- Closes the rear of a 16 mm bore air cylinder and feeds air behind the piston.
- Datum: the shoulder where the barrel butts; +z points into the barrel.
- Barrel end: rolled 0.5 mm inward over 1 mm, ramping out over 0.7 mm; sealed by a 14 × 1 O-ring.
- Stop ring: 12.2 mm outside, 9.6 mm bore, 2.6 mm high, with a 13.2 × 0.8 mm bead at its back. Its face stands at z 7.
- A rivet head on the piston, 4.6 mm across and 1 mm high, enters the ring's bore at rest.
- M5 fitting with a 4 mm stud at z −4.5, facing away from a machine plate 10 mm below the axis.
- Air for 201 mm² of piston at 500 mm/s.
- Loads: 570 N from the stop ring; 12 bar proof.
- Indoors; 20,000 a year.

Nearly all of this part is round, so it is turned from 6061-T6 bar, with flats and port milled afterwards.

The head is 20 mm in diameter and 9.5 mm long. A plain round would touch the plate, so four flats 18.3 mm apart leave 0.85 mm of air below. The upper flat seats the fitting, and the flats let a fixture align the port.

The port's core hole runs 10.5 mm deep, 1.35 mm past the axis, and so fully crosses the 2 mm axial duct. Air in the duct reaches 201 × 0.5 / 3.14 = 32 m/s.

The spigot is 6 mm long. A 15 mm groove at the shoulder takes the rolled barrel, and a 14.5 mm groove squeezes the O-ring by about a quarter. A recess 1.6 mm deep, undercut to 13.4 mm, traps the stop ring's bead and leaves 2.6 mm of depth for the 1 mm rivet head.

CAD program (CadQuery, mm):

```python
"""Rear cover. Origin: middle of the shoulder; the spigot points to +z."""

import cadquery as cq

BORE = 16
LEAD_IN = 0.3  # chamfer on mouths and ends
PORT_D, PORT_PITCH, PORT_CORE_D = 5, 0.8, 4.2
PORT_THREAD_L = 5  # full thread, for a fitting's stud of 4
PORT_TAP_L = PORT_THREAD_L + 3 * PORT_PITCH  # with the tap's lead
REAR_PORT_DEPTH = 10.5  # core hole, past the duct
PORT_MOUTH_D = 5.5
REAR_PORT_FROM_END = 5
REAR_D, REAR_FLATS, REAR_L = 20, 18.3, 9.5
REAR_CHAMFER = 0.5
REAR_BEVEL = 1.2  # from the corners down to the barrel
DUCT_D = 2  # axial air hole from the port to the piston
SPIGOT_D, SPIGOT_L = BORE - 0.05, 6
SPIGOT_LEAD = 0.6
CRIMP_FLAT, CRIMP_RAMP = 1, 0.7
CRIMP_DEPTH = 0.5
ORING_GROOVE_D, ORING_GROOVE_W, ORING_GROOVE_Z = 14.5, 1.4, 2.4  # 24% squeeze
BUMPER_D = 12.2
BUMPER_H = 2.6
BEAD_D, BEAD_H = 13.2, 0.8  # snaps into the seat's undercut
SEAT_PLAY = 0.2  # room for the moulding's tolerance
BUMPER_PROUD = 1
CRIMP_D = BORE - 2 * CRIMP_DEPTH
REAR_PORT_Z = REAR_PORT_FROM_END - REAR_L  # from the rear cover's shoulder
SEAT_DEPTH = BUMPER_H - BUMPER_PROUD
SEAT_D, UNDERCUT_D, UNDERCUT_W = BUMPER_D + SEAT_PLAY, BEAD_D + SEAT_PLAY, BEAD_H + SEAT_PLAY


def half_section(points, plane="XZ"):
    """A section to revolve about the plane's y axis, from (diameter, height) corners."""
    return cq.Workplane(plane).polyline([(d / 2, z) for d, z in points]).close()


def ring_section(inner_d, outer_d, z, width):
    return half_section([(inner_d, z), (outer_d, z), (outer_d, z + width), (inner_d, z + width)])


def spigot_section(shoulder):
    """The spigot, with the groove that the barrel is rolled into."""
    corners = [(0, 0), (CRIMP_D, 0), (CRIMP_D, CRIMP_FLAT), (SPIGOT_D, CRIMP_FLAT + CRIMP_RAMP),
               (SPIGOT_D, SPIGOT_L - SPIGOT_LEAD), (SPIGOT_D - 2 * LEAD_IN, SPIGOT_L), (0, SPIGOT_L)]
    return half_section([(d, shoulder + z) for d, z in corners])


def bumper_seat_section(face):
    """The undercut recess in a spigot's face."""
    floor = face - SEAT_DEPTH
    return half_section([(0, floor), (UNDERCUT_D, floor), (UNDERCUT_D, floor + UNDERCUT_W), (SEAT_D, floor + UNDERCUT_W),
                         (SEAT_D, face - LEAD_IN), (SEAT_D + 2 * LEAD_IN, face), (0, face)])


def port_section(height, z, depth):
    """A port in the face y = height, with its core hole down to depth."""
    corners = [(0, 0), (PORT_MOUTH_D, 0), (PORT_D, (PORT_MOUTH_D - PORT_D) / 2), (PORT_D, PORT_TAP_L),
               (PORT_CORE_D, PORT_TAP_L), (PORT_CORE_D, depth), (0, depth)]
    return half_section(corners, cq.Plane(origin=(0, height, z), xDir=(1, 0, 0), normal=(0, 0, -1)))


cover = (
    cq.Workplane("XY")
    .circle(REAR_D / 2)
    .extrude(-REAR_L)
    .faces("<Z").edges().chamfer(REAR_CHAMFER)
    .faces(">Z").edges().chamfer(REAR_BEVEL)
    .intersect(cq.Workplane("XY").rect(REAR_FLATS, REAR_FLATS).extrude(-REAR_L))
    .union(spigot_section(0).revolve())
    .cut(ring_section(ORING_GROOVE_D, BORE, ORING_GROOVE_Z, ORING_GROOVE_W).revolve())
    .cut(bumper_seat_section(SPIGOT_L).revolve())
    .cut(port_section(REAR_FLATS / 2, REAR_PORT_Z, REAR_PORT_DEPTH).revolve())
    .cut(cq.Workplane("XY", origin=(0, 0, SPIGOT_L)).circle(DUCT_D / 2).extrude(REAR_PORT_Z - SPIGOT_L))
)

result = cover
```
